A sheet-metal housing shields the drive at the left end of a laser cutter's moving gantry from sparks and dust. With y from the cover's front and z from the top of the base plate (171.5 wide, y 5 to 405, its two outer corners cut back 10 over a length of 40) that carries it on three angle feet: a beam in its bellows is lowered in through the inner wall, filling y 26 to 312 from z 170 up, and a plate on the beam shuts the opening above the bellows, from z 363 up and y 23.5 to 314.5; cables cross that wall near y 355, z 275; an 850 W servo on its reducer stands at y 332 up to z 280 and needs cooling air; track bellows stick to the front and rear walls from z 7 down to -35 on their inner side and -42 on their outer side; the drive's rack runs below, its top at z -36. An outer cap, held by four M4 screws in the rear wall, leaves y 2 to 408 and z up to 383, and a side panel closes the outer side, 173.5 from the inner face, with M4 screws; 40 a year.

The drive must stay reachable, so the housing is a channel that is open on its outer side. It is 2 mm DC01, laser cut, folded, welded to its three feet and powder coated. Two return lips of 24 take self-clinching M4 nuts for the side panel, and the rear wall takes four for the cap, since 2 mm is too thin for a thread.

The walls run from 35 below the base plate's top, where they back the bellows' frames, to 380.5 above it. The outer leg of each frame hangs 7 lower, with no wall behind it. Before the housing is made, the front and rear walls must each get a tab there, 137 to 162 from the inner face and down to z -42, where the frame itself already runs clear. The model still lacks both tabs. The lower edge passes only 1 above the rack, a gap to check once the housing is screwed down.

The room inside the cap is 406 long. A housing of the same length leaves nothing for the powder: at 0.08 on each of four faces the two bind by 0.3. The housing is therefore 405 long, y 2.5 to 407.5, which leaves 0.7 for errors in folding. Inside, it clears the base plate by 0.5 at each end, before powder. The two front feet stand 0.5 further back with their wall, so the base plate's designer is asked to move their M5 threads from y 32 to 32.5.

The beam's notch is 292 wide, 3 clear of the bellows and 0.5 clear of the plate above them on each side, and open at the top. The housing can thus be fitted before the beam comes down. The price is that it comes off only with the beam lifted. Beside the notch a window of 64 x 130 passes the cables; the strip between them is only 8 wide and needs care in handling.

Two rows of seven slots in the rear wall cool the servo: air enters beside the reducer and leaves near the motor's top.

The model, in FreeCAD:

```python
"""Left end housing."""

import FreeCAD as App
import Part
from FreeCAD import Vector

UP = Vector(0, 0, 1)
RIGHT = Vector(1, 0, 0)
FRONT = Vector(0, -1, 0)
REAR = Vector(0, 1, 0)


def both(half, middle=0):
    return (middle - half, middle + half)


def grid(first, second):
    return [(a, b) for a in first for b in second]


def row(count, pitch, middle=0):
    return [middle + (k - (count - 1) / 2) * pitch for k in range(count)]


CLINCH_HOLE = {3: 4.2, 4: 5.4, 5: 6.4}
RAIL_SEAT = 725
PLATE_TOP = 60
END_Y = 480
END_Z = RAIL_SEAT + PLATE_TOP
END_W, END_L, END_H, COVER_T, PANEL_T = 175, 410, 385, 2, 1.5
END_IN = END_W - PANEL_T
HOUSING_LOW = -35
CAP_PLAY = 0.5  # between housing and cap at each end, for powder and folding
END_PANEL_SCREWS = grid(both(188, END_L / 2), (25, 210, 365))
CAP_SCREWS, VENTS, VENT = grid((30, 145), (50, 350)), grid(row(7, 16, 87), (110, 290)), (80, 8)
PEDESTAL_L = 155
SEAT_PLATE = (148, 216, 15)
CABLE_WINDOW = (355, 275)
BEAM_Y = 636
BEAM_Z = END_Z + PEDESTAL_L + SEAT_PLATE[2]
X_BELLOWS_Y = (506, 792)
BELLOWS_PLAY = 3
BEAM_NOTCH = (X_BELLOWS_Y[0] - BELLOWS_PLAY - BEAM_Y, X_BELLOWS_Y[1] + BELLOWS_PLAY - BEAM_Y)
END_PASS = (64, 130, 12)


def at_x(x, points):
    return [Vector(x, y, z) for y, z in points]


def at_y(y, points):
    return [Vector(x, y, z) for x, z in points]


def block(x, y, z):
    """A box between two limits on each axis."""
    return Part.makeBox(x[1] - x[0], y[1] - y[0], z[1] - z[0], Vector(x[0], y[0], z[0]))


def holes(points, way, d, depth):
    """Holes into a face that looks along way."""
    return [Part.makeCylinder(d / 2, depth, p, way * -1) for p in points]


def rounded(box, way, radius):
    """A box with a radius on its four edges along way."""
    edges = [e for e in box.Edges if e.tangentAt(e.FirstParameter).cross(way).Length < 1e-6]
    return box.makeFillet(radius, edges)


def slot(middle, length, width, depth):
    """An upright slot, from its middle on the rear face towards the front."""
    r, h = width / 2, (length - width) / 2
    p1, p2 = middle + Vector(-r, 0, -h), middle + Vector(r, 0, -h)
    p3, p4 = middle + Vector(r, 0, h), middle + Vector(-r, 0, h)
    wire = Part.Wire([
        Part.Arc(p1, middle + Vector(0, 0, -h - r), p2).toShape(),
        Part.LineSegment(p2, p3).toShape(),
        Part.Arc(p3, middle + Vector(0, 0, h + r), p4).toShape(),
        Part.LineSegment(p4, p1).toShape(),
    ])
    return Part.Face(wire).extrude(FRONT * depth)


def make_right_end_housing():
    a, b, t, beam = COVER_T + CAP_PLAY, END_L - COVER_T - CAP_PLAY, COVER_T, (BEAM_Y - END_Y, BEAM_Z - END_Z)
    height = (HOUSING_LOW, END_H - 2 * t - 0.5)

    # folded sheet, inside radius t, open between the two flanges
    housing = rounded(block((0, END_IN), (a, b), height), UP, 2 * t)
    housing = housing.cut(rounded(block((t, END_IN - t), (a + t, b - t), height), UP, t))
    housing = housing.cut(block((END_IN - t, END_IN), (a + 24, b - 24), height))

    # the beam is lowered into this notch
    housing = housing.cut(block((0, t), [beam[0] + y for y in BEAM_NOTCH], (beam[1] - BELLOWS_PLAY, END_H)))

    width, length, radius = END_PASS
    cable_pass = block((0, t), both(width / 2, CABLE_WINDOW[0]), both(length / 2, CABLE_WINDOW[1]))
    housing = housing.cut(rounded(cable_pass, RIGHT, radius))

    # air comes in beside the reducer and leaves above the servo
    housing = housing.cut([slot(p, *VENT, t) for p in at_y(b, VENTS)])

    housing = housing.cut(holes(at_x(END_IN, END_PANEL_SCREWS), RIGHT, CLINCH_HOLE[4], t))
    housing = housing.cut(holes(at_y(b, CAP_SCREWS), REAR, CLINCH_HOLE[4], t))
    return housing


part = make_right_end_housing()

result = part.mirror(Vector(0, 0, 0), RIGHT)
Part.show(result)
```
